Background: two posts at the tail of a quadcopter hold the roof plate above the deck, and also carry a soft antenna mount.

Requirements:
- Deck and roof are 35 mm apart, a distance set by five other posts.
- An M3 x 8 screw enters each end, through 2.5 mm of deck below and 2 mm of roof above.
- The antenna mount is 10 mm high, with 4.75 mm bores that stretch over the post. It is pushed on from the top before the roof is fitted. It must end up directly under the roof and never slide down.
- In the worst case one post takes the whole strapped load at full thrust, 83 N downwards.
- Used outdoors in dry weather.
- 10,000 a year.

The mount needs a ledge, and a post turned from bar can have one in the same piece. I start from 7 mm aluminium 6061-T6 and leave a collar 7 mm across and 1 mm thick. Its upper face is 25 mm above the foot, so exactly 10 mm remains under the roof and the mount is shut in.

The rest of the post is 5 mm across, which stretches the mount's bores by 0.25 mm. Round an M3 thread that leaves 12.6 mm² of metal, and 83 N makes 6.6 MPa, so strength decides nothing here.

The screws reach 5.5 and 6 mm into the ends. I tap 8 mm deep and drill to 10 mm for the tap's run-out. The end edges have 0.2 mm chamfers, and the post is anodised against weather.

The model, in CadQuery:

```python
"""Rear standoff. The antenna mount is shut in between the collar and the top plate."""

import cadquery as cq

M3 = 3
M3_PITCH = 0.5
TAP_RUN_OUT = 2
STANDOFF_D, STANDOFF_L, STANDOFF_THREAD, STANDOFF_EDGE = 5, 35, 8, 0.2
LEDGE_D, LEDGE_T = 7, 1  # the collar of a rear standoff, under the sleeve of the antenna mount
MOUNT_H = 10

ledge = (
    cq.Workplane("XY", origin=(0, 0, STANDOFF_L - MOUNT_H))
    .circle(LEDGE_D / 2)
    .extrude(-LEDGE_T)
)

post = (
    cq.Workplane("XY")
    .circle(STANDOFF_D / 2)
    .extrude(STANDOFF_L)
    .faces("|Z")
    .edges()
    .chamfer(STANDOFF_EDGE)
    .union(ledge)
)

for end in (">Z", "<Z"):
    post = post.faces(end).workplane().hole(M3, STANDOFF_THREAD)
    post = post.faces(end).workplane().hole(M3 - M3_PITCH, STANDOFF_THREAD + TAP_RUN_OUT)

result = post
```
